A robot's waist is driven by an offset motor through one pair of spur gears. This is the large gear. It sits on the hollow input shaft of a reducer: an 80 mm pilot, and a flange with six M5 threads on a 96 mm circle. Take the flange's face as zero. The pinion has 27 teeth of module 2, with a 20° pressure angle, at a centre distance of 121 mm, and its teeth lie from 2 mm below zero to 18 mm above. The housing's ceiling is 24 mm above zero over the screws, whose heads are 5 mm high.

The gear passes 67 N m at most, in both directions, at up to about 830 rpm, in grease. Play must stay small, but we cannot grind gear teeth. 300 a year.

A centre distance of 121 mm at module 2 makes 121 teeth in all, so this wheel has 94. Its pitch radius is 94 mm, and 67 N m gives 710 N on a tooth.

The ceiling sets the width: 24 mm less 5 for the screw heads and 3 for clearance leaves 16. The pinion then overlaps it by 2 mm on each side. Bending at the tooth's root is only about 50 MPa, so wear decides the material. I take 16MnCr5, hobbed and case-hardened.

Hardening moves the teeth a little and they cannot be ground afterwards, so each is cut 0.12 mm thin at the pitch circle. The 80 mm bore and the seating face can be ground, and that brings the wheel true to its shaft. The disc stays plain, with six 5.5 mm holes.

CAD program (FreeCAD, mm):

```python
"""Centre wheel."""

import math
import FreeCAD as App
import Part
from FreeCAD import Vector

CLEAR = {3: 3.4, 4: 4.5, 5: 5.5, 6: 6.6, 8: 9, 10: 11, 12: 13.5, 16: 18}
LEAD = 0.8  # lead-in chamfer of seats, spigots and shaft ends


def polar(r, angle):
    return r * math.cos(math.radians(angle)), r * math.sin(math.radians(angle))


def ring(count, d, start=0):
    return [polar(d / 2, start + 360 * k / count) for k in range(count)]


MODULE = 2
WHEEL_TEETH = 94
BACKLASH = 0.12
WHEEL_T = 16
WHEEL_BORE = 80
WHEEL_BOLTS = ring(6, 96)


def gear_outline(teeth):
    """An involute spur gear, 20 degrees, with a tooth on +x."""
    pitch = MODULE * teeth / 2
    base, tip, root = pitch * math.cos(math.radians(20)), pitch + MODULE, pitch - 1.25 * MODULE

    def involute(r):
        angle = math.acos(min(base / r, 1))
        return math.tan(angle) - angle

    def half(r):
        return math.degrees((math.pi * MODULE / 2 - BACKLASH) / (2 * pitch) + involute(pitch) - involute(r))

    def at(k, r, side):
        return Vector(*polar(r, 360 * k / teeth + side * half(r)), 0)

    foot, edges = max(base, root + 0.3 * MODULE), []
    for k in range(teeth):
        edges += [
            Part.Arc(at(k, foot, -1), at(k, pitch, -1), at(k, tip, -1)).toShape(),
            Part.makeLine(at(k, tip, -1), at(k, tip, 1)),
            Part.Arc(at(k, tip, 1), at(k, pitch, 1), at(k, foot, 1)).toShape(),
            Part.Arc(at(k, foot, 1), at(k + 0.5, root, 0), at(k + 1, foot, -1)).toShape(),
        ]
    return Part.Face(Part.Wire(edges))


wheel = gear_outline(WHEEL_TEETH).extrude(Vector(0, 0, WHEEL_T))

bore = WHEEL_BORE / 2
wheel = wheel.cut(Part.makeCylinder(bore, WHEEL_T + 2, Vector(0, 0, -1)))
wheel = wheel.cut(Part.makeCone(bore + 2 * LEAD, bore - LEAD, 3 * LEAD, Vector(0, 0, -LEAD)))

for x, y in WHEEL_BOLTS:
    wheel = wheel.cut(Part.makeCylinder(CLEAR[5] / 2, WHEEL_T + 2, Vector(x, y, -1)))

result = wheel
Part.show(result)
```
